We need the two long members that carry a benchtop glue robot's bed above its base pan. Measure from the base's front and the pan's upper face.

- The bed's underside is 58.5 mm up. Its M6 screws come down at 70, 240, 380 and 536 mm.
- Two rubber feet with M8 studs come up through the pan at 43 and 507 mm, reaching 14.5 mm in. M4 pan screws come up at 120, 275 and 420 mm.
- The rear panel's inner face is at 548.5 mm, with one M4 screw 18.5 mm up. The front end may start anywhere behind 5 mm.
- Leads cross through the member: one wire at 190 mm, 31.5 mm up, and a bundle 21 mm wide at 470 mm, 22 to 35 mm up.

The loaded robot weighs 75 kg; allow half of it on one member. It stands indoors and dry. We build 600 a year.

This is a spacer, a beam and a screw block in one, so I mill it from 15 mm 6061 plate. An M8 foot thread leaves 3.5 mm of metal on either side.

The height is the full 58.5 mm between pan and bed, and the length runs from 24 to 548.5 mm, so that the rear panel screws straight to its end. All threads are blind and cut into the edges: M6 13 mm deep, M8 17 mm deep for the 14.5 mm studs, and M4 10 mm deep.

Leads pass through 32 mm round holes at 190 and 470 mm, centred 31.5 mm up. A third, at 320 mm, is spare. They leave 11 mm of metal above and 15.5 mm below, and miss every thread.

With 370 N midway between the feet, the moment is 370 x 464 / 4 = 43 N m. Through a hole that gives about 7 MPa, so the openings cost no useful strength.

The model, in build123d:

```python
"""Side rail."""

import functools
import math
from build123d import *

PITCH = {3: 0.5, 4: 0.7, 5: 0.8, 6: 1, 8: 1.25, 10: 1.5, 12: 1.75}
THICK = 1.5
BASE_D = 550
PAN_Z = 25
FLOOR_Z = PAN_Z + THICK
FOOT_X = 266
FEET_Y = (43, 507)
FRAME_FRONT, FRAME_BACK = 24, BASE_D - THICK
BED_T = 12
BED_Z = 97
BED_UNDER = BED_Z - BED_T
BED_SCREWS_Y, PAN_SCREWS_Y, SIDE_T = (70, 240, 380, 536), (120, 275, 420), 15
SIDE_WAYS_Y, SIDE_WAY_D, SIDE_WAY_Z = (190, 320, 470), 32, 58
REAR_SCREWS = [(-200, 91), (0, 91), (200, 91), (-FOOT_X, 45), (FOOT_X, 45)]
CUT = Mode.SUBTRACT
FACING = {"+Z": (0, 0, 0), "-Z": (180, 0, 0), "+X": (0, 90, 0), "-X": (0, -90, 0), "+Y": (-90, 0, 0), "-Y": (90, 0, 0)}


def sites(facing, level, points, frame=Pos()):
    """Places on a face, their z pointing out of it; the points are the two other coordinates, in the order x, y, z."""
    k = "XYZ".index(facing[1])
    return [frame * Location((*p[:k], level, *p[k:]), FACING[facing]) for p in points]


def block(x0, x1, y0, y1, z0, z1, mode=Mode.ADD):
    with Locations(((x0 + x1) / 2, (y0 + y1) / 2, (z0 + z1) / 2)):
        Box(abs(x1 - x0), abs(y1 - y0), abs(z1 - z0), mode=mode)


def prism(axis, sketch, start, end, mode=Mode.ADD):
    """Extrudes a sketch of the two other coordinates along an axis."""
    plane = {"X": Plane.YZ.offset(start), "Y": Plane.XZ.offset(-start), "Z": Plane.XY.offset(start)}[axis]
    extrude(sketch.moved(plane.location), amount=end - start, dir=[float(a == axis) for a in "XYZ"], mode=mode)


def outline(*corners):
    """A closed sketch through corners; a third number rounds that corner."""
    with BuildSketch() as sketch:
        Polygon(*[c[:2] for c in corners], align=None)
        for corner in corners:
            if len(corner) > 2:
                fillet(sketch.vertices().sort_by_distance(corner[:2])[0], corner[2])
    return sketch.sketch


def rounded(width, height, radius, *places):
    """Rectangles with round corners, slots or discs, as a sketch."""
    with BuildSketch() as sketch:
        with Locations(*(places or [(0, 0)])):
            if width == height == 2 * radius:
                Circle(radius)
            elif min(width, height) == 2 * radius:
                SlotOverall(max(width, height), 2 * radius, rotation=90 * (height > width))
            else:
                RectangleRounded(width, height, radius)
    return sketch.sketch


def disc(d, *places):
    return rounded(d, d, d / 2, *places)


@functools.cache
def spun(*profile):
    with BuildPart() as part:
        revolve(outline(*profile).moved(Plane.XZ.location), Axis.Z)
    return part.part


def turned(profile, places=(Pos(),), mode=Mode.ADD):
    """Revolves a profile of (radius, z) about the z of each place."""
    solid = spun(*profile)
    with Locations(*places):
        add(solid, mode=mode)


def point_of(d):
    """The length of a 140 degree drill's point."""
    return d / 2 * math.tan(math.radians(20))


def tapped(places, m, depth, pitch=None):
    """A blind thread of that depth, drilled three pitches deeper."""
    pitch = pitch or PITCH[m]
    core, deep = round(m - pitch, 1), depth + 3 * pitch
    turned([(0, 0), (m / 2, 0), (m / 2, -depth), (core / 2, -depth), (core / 2, -deep), (0, -deep - point_of(core))], places, CUT)


high = BED_UNDER - FLOOR_Z
with BuildPart() as part:
    block(-SIDE_T / 2, SIDE_T / 2, FRAME_FRONT, FRAME_BACK, 0, high)
    prism("X", disc(SIDE_WAY_D, *[(y, SIDE_WAY_Z - FLOOR_Z) for y in SIDE_WAYS_Y]), -SIDE_T / 2, SIDE_T / 2, CUT)
    tapped(sites("+Z", high, [(0, y) for y in BED_SCREWS_Y]), 6, 13)
    tapped(sites("-Z", 0, [(0, y) for y in FEET_Y]), 8, 17)
    tapped(sites("-Z", 0, [(0, y) for y in PAN_SCREWS_Y]), 4, 10)
    tapped(sites("+Y", FRAME_BACK, [(0, REAR_SCREWS[-1][1] - FLOOR_Z)]), 4, 10)

result = part.part
```
